This cup holds the rubber root of a soft gripper's finger and brings in its air. Datum: the inner face of the bracket that closes it, level with the cup's underside; x outward, z up.

- The bracket's flat lies at x = 4.5 mm. Two countersunk M3 screws at z = 30.1, y = ±7.5 mm go into it. Above z = 34.5 mm the bracket juts outward over the housing.
- The bracket's tongue, 21.6 mm wide up to z = 7.8 mm, where the bracket widens to 30 mm, carries 2 mm pins at x = 2.6, z = 2.8 mm that stand out 1.5 mm each side. The housing hooks on them from below.
- The root fills x = 4.5 to 29.5 and z = 4.2 to 24.5 mm, 22.2 mm wide at the bracket and 2 degrees narrower each side. A neck reaching x = 18.5 mm leaves downward; the root rests on its shoulder behind that.
- An M5 elbow with a 3.8 mm stud and a 7.6 mm gasket enters at z = 18.5 mm from outside. The 2 mm rubber there needs 0.5 mm of squeeze.
- Air at 120 kPa; 53 N outward. Wiped daily; 4,000 a year.

A deep, thin cup with a tapered inside, wanted 4,000 times a year, is a die casting. Zinc fills 1.5 mm walls and takes a good M5 thread. The cup opens toward the bracket, so the core draws straight out and the root's 2 degree taper serves as draft. Chrome plating gives a surface that wipes clean.

A plain wall is too thin for the elbow, so a 9 mm boss grows inward and gives 4.5 mm of thread for the 3.8 mm stud. Its face stands at x = 29 mm, 0.5 mm into the root, and so squeezes the rubber round the air hole.

Two narrow ribs on the floor carry the root's shoulder. The notch for the neck is rounded at the underside and at the ribs' ends, so it doesn't cut the rubber there. The floor's upper edge behind the neck, at about z = 1.8 mm, would cut it if left sharp, so it has a 0.5 mm radius. The ribs end 0.6 mm behind the neck, which lets this radius run past them and keeps their corners off the neck.

A 4.7 mm tab above takes the two screws. Below, two ears stand beside the tongue, with 2.2 mm slots open upward for the pins; a slide in the die forms them. Screws and hooks share the 53 N.

The part in build123d (millimetres):

```python
"""Housing."""

import functools
import math
from build123d import *

BRACKET_W = 30
BRACKET_H = 44
LEG_T = 4.5
TONGUE_W = 21.6
TAB_SCREW_Z, TAB_SCREW_PITCH = -13.9, 15
HOOK_X = 2.6
HOOK_Z = -41.2
HOUSING_BACK, HOUSING_W, HOUSING_H, HOUSING_R, HOUSING_FOOT_R = 33.5, 27.5, 26.5, 3.5, 0.9
SIDE_DRAFT, TOP_DRAFT, CORE_DRAFT = 2, 0.7, 1.2
WALL, CAST_R = 1.5, 0.5
TAB_T, TAB_TOP, TAB_R, TAB_EDGE_R, TAB_ROOT_R = 4.7, 33.8, 4.5, 0.6, 0.5
TAB_HOLE_D, TAB_SINK_D = 3.5, 6.3
EAR_TIP, EAR_H, EAR_R, EAR_OUT = 0.2, 7.3, 2.6, 14.2
HOOK_SLOT_W, HOOK_SLOT_OUT = 2.2, 12.7
PORT_Z, PORT_BOSS_D = 18.5, 9  # M5 x 0.8 air port with a flat gasket seat
ROOT_BACK = 29.5
ROOT_W = 22.2
ROOT_R = 3.5
ROOT_LOW = 4.2
SEAT_TOP = 11
NECK_BACK = 18.5
NECK_R = 6.5
NECK_FOOT_R, NECK_HEAD_R = 0.8, 1.5  # the neck's coves, which the housing's notch follows
LEDGE_W, LEDGE_PITCH = 1.5, 8  # two ribs on the floor carry the root's shoulder
LEDGE_GAP = 0.6  # the ribs end this far behind the neck, so that the round on the floor's edge runs past them
SQUEEZE = 0.5  # a quarter of the root's wall
BOSS_FACE = ROOT_BACK - SQUEEZE
ON_BASE = (Align.CENTER, Align.CENTER, Align.MIN)


def tan(degrees):
    return math.tan(math.radians(degrees))


def corner_arcs(corners):
    """For each corner (x, y, radius) of a closed outline: where its arc starts, its middle and its end."""
    arcs = []
    for k, (x, y, radius) in enumerate(corners):
        at = Vector(x, y)
        back, on = ((Vector(*c[:2]) - at).normalized() for c in (corners[k - 1], corners[(k + 1) % len(corners)]))
        half = math.acos(back.dot(on)) / 2
        run = radius / math.tan(half)
        arcs.append((at + back * run, at + (back + on).normalized() * radius * (1 / math.sin(half) - 1), at + on * run))
    return arcs


def rounded_outline(corners):
    """A face from corners (x, y, radius)."""
    arcs, edges = corner_arcs(corners), []
    for before, (start, middle, end) in zip(arcs[-1:] + arcs, arcs):
        if (start - before[2]).length > 1e-6:
            edges.append(Edge.make_line(before[2], start))
        if (end - start).length > 1e-6:
            edges.append(Edge.make_three_point_arc(start, middle, end))
    face = Face(Wire(edges))
    return face if face.normal_at().Z > 0 else -face


def frustum(a, b):
    """A block with flat faces between two rings of corners."""
    sides = [[a[k - 1], a[k], b[k], b[k - 1]] for k in range(len(a))]
    return Solid(Shell([Face(Wire.make_polygon(corners)) for corners in (a, b, *sides)])).fix()


def drafted(back, width, low, high, side=SIDE_DRAFT, top=0.0, bottom=0.0, front=LEG_T):
    """A block from x = front to back, whose sizes hold at the housing's rim and shrink outward by the three drafts."""
    ends = []
    for x in (front, back):
        run = x - LEG_T
        y, z0, z1 = width / 2 - run * tan(side), low + run * tan(bottom), high - run * tan(top)
        ends.append([(x, -y, z0), (x, y, z0), (x, y, z1), (x, -y, z1)])
    return frustum(*ends)


def long_edges(shape):
    """The edges that run outward, lowest first."""
    return shape.edges().filter_by(lambda e: abs((e.end_point() - e.start_point()).X) > 0.95 * e.length).sort_by(Axis.Z)


def root_outline(inset=0.0, back=ROOT_BACK, back_r=ROOT_R, front=LEG_T, front_r=ROOT_R):
    """The finger's root from above, which follows the housing's draft."""
    half = lambda x: ROOT_W / 2 - inset - (x - LEG_T) * tan(SIDE_DRAFT)
    x0, x1 = front + inset, back - inset
    r0, r1 = max(front_r - inset, 0), back_r - inset
    return rounded_outline([(x0, -half(x0), r0), (x1, -half(x1), r1), (x1, half(x1), r1), (x0, half(x0), r0)])


@functools.cache
def coved_neck(front=LEG_T, gap=0.0):
    """The finger's neck with a cove all round at each end. gap: room round it above the housing's floor, whose edge is then rounded."""
    with BuildPart(mode=Mode.PRIVATE) as spool:
        extrude(root_outline(back=NECK_BACK, back_r=NECK_R, front=front), ROOT_LOW)
        if gap:
            floor = WALL + (NECK_BACK - LEG_T) * tan(CORE_DRAFT)
            extrude(Plane.XY.offset(floor) * root_outline(-gap, NECK_BACK, NECK_R, front), ROOT_LOW - floor)
            fillet(spool.edges().filter_by_position(Axis.X, NECK_BACK - gap / 2, NECK_BACK + gap / 2).filter_by_position(Axis.Z, WALL, 2 * WALL), CAST_R)
        with BuildSketch(Plane.XY.offset(-1), Plane.XY.offset(ROOT_LOW)):
            Rectangle(2 * HOUSING_BACK, HOUSING_BACK)
        extrude(amount=1)
        for z, radius in ((0, NECK_FOOT_R), (ROOT_LOW, NECK_HEAD_R)):
            fillet(spool.edges().filter_by_position(Axis.Z, z, z).filter_by(lambda e: e.length < HOUSING_BACK), radius)
    return spool.part


@functools.cache
def neck_notch():
    """The housing's notch for the neck, open toward the rim, with its edges rounded to the coves."""
    with BuildPart(mode=Mode.PRIVATE) as notch:
        with BuildSketch(Plane.XY.offset(-1)):
            Rectangle(2 * HOUSING_BACK, HOUSING_BACK)
        extrude(amount=2)  # ends between the foot's cove and the round on the floor's edge
        extrude(root_outline(front=-LEG_T), ROOT_LOW)
        add(coved_neck(front=-LEG_T, gap=LEDGE_GAP), mode=Mode.INTERSECT)
    return notch.part


@functools.cache
def housing_body():
    """The housing's outside behind the rim: cup and screw tab."""
    with BuildPart(mode=Mode.PRIVATE) as cup:
        add(drafted(HOUSING_BACK, HOUSING_W, 0, HOUSING_H, top=TOP_DRAFT, bottom=TOP_DRAFT))
        fillet([*long_edges(cup)[2:], *cup.faces().sort_by(Axis.X)[-1].edges()], HOUSING_R)
    with BuildPart(mode=Mode.PRIVATE) as envelope:
        add(drafted(HOUSING_BACK + 1, HOUSING_W, 0, TAB_TOP, top=TOP_DRAFT, bottom=TOP_DRAFT))
        fillet(long_edges(envelope)[2:], TAB_R)
        fillet(long_edges(envelope)[:2], HOUSING_FOOT_R)
    with BuildPart(mode=Mode.PRIVATE) as tab:
        add(drafted(LEG_T + TAB_T, HOUSING_W, HOUSING_H / 2, TAB_TOP, top=TOP_DRAFT))
        fillet(long_edges(tab)[2:], TAB_R)
        fillet(tab.faces().sort_by(Axis.X)[-1].edges().sort_by(Axis.Z)[1:], TAB_EDGE_R)
    with BuildPart(mode=Mode.PRIVATE) as body:
        add(cup.part)
        add(envelope.part, mode=Mode.INTERSECT)
        add(tab.part)
        fillet(body.edges().filter_by_position(Axis.X, LEG_T + TAB_T - TAB_EDGE_R / 2, LEG_T + TAB_T + 0.1).filter_by_position(Axis.Z, HOUSING_H - HOUSING_R, HOUSING_H), TAB_ROOT_R)
        with BuildSketch(Plane.XY):  # cored screw holes
            lean = TAB_T * tan(2 * CORE_DRAFT)
            Polygon((0, 0), (0, TAB_HOLE_D / 2 - lean / 2), (TAB_T - (TAB_SINK_D - TAB_HOLE_D) / 2, TAB_HOLE_D / 2), (TAB_T, TAB_SINK_D / 2), (TAB_T, 0), align=None)
        pin = revolve(axis=Axis.X, mode=Mode.PRIVATE)
        with Locations((LEG_T, 0, BRACKET_H + TAB_SCREW_Z)), GridLocations(0, TAB_SCREW_PITCH, 1, 2):
            add(pin, mode=Mode.SUBTRACT)
    return body.part


@functools.cache
def housing_room():
    """The room for the finger's root: a close seat below, a cored-out space above, the neck's notch and the port's boss."""
    with BuildPart(mode=Mode.PRIVATE) as upper:
        add(drafted(HOUSING_BACK - WALL, HOUSING_W - 2 * WALL, SEAT_TOP, HOUSING_H - WALL, top=CORE_DRAFT, bottom=CORE_DRAFT))
        fillet([*long_edges(upper), *upper.faces().sort_by(Axis.X)[-1].edges()], HOUSING_R - WALL - 0.5)
        with Locations(Plane((BOSS_FACE, 0, PORT_Z), z_dir=(1, 0, 0))):
            Cone(PORT_BOSS_D / 2, PORT_BOSS_D / 2 + 0.4, HOUSING_BACK - BOSS_FACE, align=ON_BASE, mode=Mode.SUBTRACT)
    with BuildPart(mode=Mode.PRIVATE) as room:
        extrude(root_outline(front_r=0), SEAT_TOP + 3)
        add(drafted(HOUSING_BACK, HOUSING_W, WALL, HOUSING_H, bottom=CORE_DRAFT), mode=Mode.INTERSECT)
        with GridLocations(0, LEDGE_PITCH, 1, 2):
            add(drafted(HOUSING_BACK, LEDGE_W, 0, ROOT_LOW - 0.4, side=-CORE_DRAFT / 2, top=-CORE_DRAFT), mode=Mode.SUBTRACT)
        fillet(room.edges().filter_by(lambda e: e.bounding_box().max.Z < 2 * WALL and e.center().X > LEG_T + 1), CAST_R)
        add([neck_notch(), upper.part])
    return room.part


@functools.cache
def housing_ears():
    """Two ears beside the bracket's tongue, drafted toward the gripper's centre."""
    with BuildPart(mode=Mode.PRIVATE) as ears:
        lean, rise = (LEG_T - EAR_TIP) * tan(SIDE_DRAFT), (LEG_T - EAR_TIP) * tan(CORE_DRAFT)
        side_view = rounded_outline([(LEG_T, 0, 0), (LEG_T, EAR_H, 0), (EAR_TIP, EAR_H - rise, EAR_R), (EAR_TIP, rise, HOUSING_FOOT_R)])
        extrude(Plane.XZ * side_view, BRACKET_W, both=True)
        with BuildSketch():
            Polygon((LEG_T, ROOT_W / 2), (LEG_T, EAR_OUT), (EAR_TIP, EAR_OUT - lean), (EAR_TIP, ROOT_W / 2 + lean), align=None)
            mirror(about=Plane.XZ)
        extrude(amount=EAR_H, mode=Mode.INTERSECT)
        add(neck_notch(), mode=Mode.SUBTRACT)
    return ears.part


def hook_slots(top=EAR_H + 1):
    """The slots in the ears, open upward, that take the hook pins."""
    low, slots = BRACKET_H + HOOK_Z - HOOK_SLOT_W / 2 - 0.1, []
    for side in (1, -1):
        ends = []
        for z in (low, top):
            grow = (z - low) * tan(CORE_DRAFT)
            x, out = HOOK_SLOT_W / 2 + grow, HOOK_SLOT_OUT + grow
            ends.append([(HOOK_X + a, side * b, z) for a, b in ((-x, TONGUE_W / 2 - 1), (x, TONGUE_W / 2 - 1), (x, out), (-x, out))])
        slots.append(frustum(*ends))
    return slots


with BuildPart() as housing:
    add(housing_body())
    add(housing_room(), mode=Mode.SUBTRACT)
    add(housing_ears())
    add(hook_slots(), mode=Mode.SUBTRACT)
    with Locations(Plane((HOUSING_BACK, 0, PORT_Z), z_dir=(1, 0, 0))):
        Hole(5 / 2)  # M5

result = housing.part
```
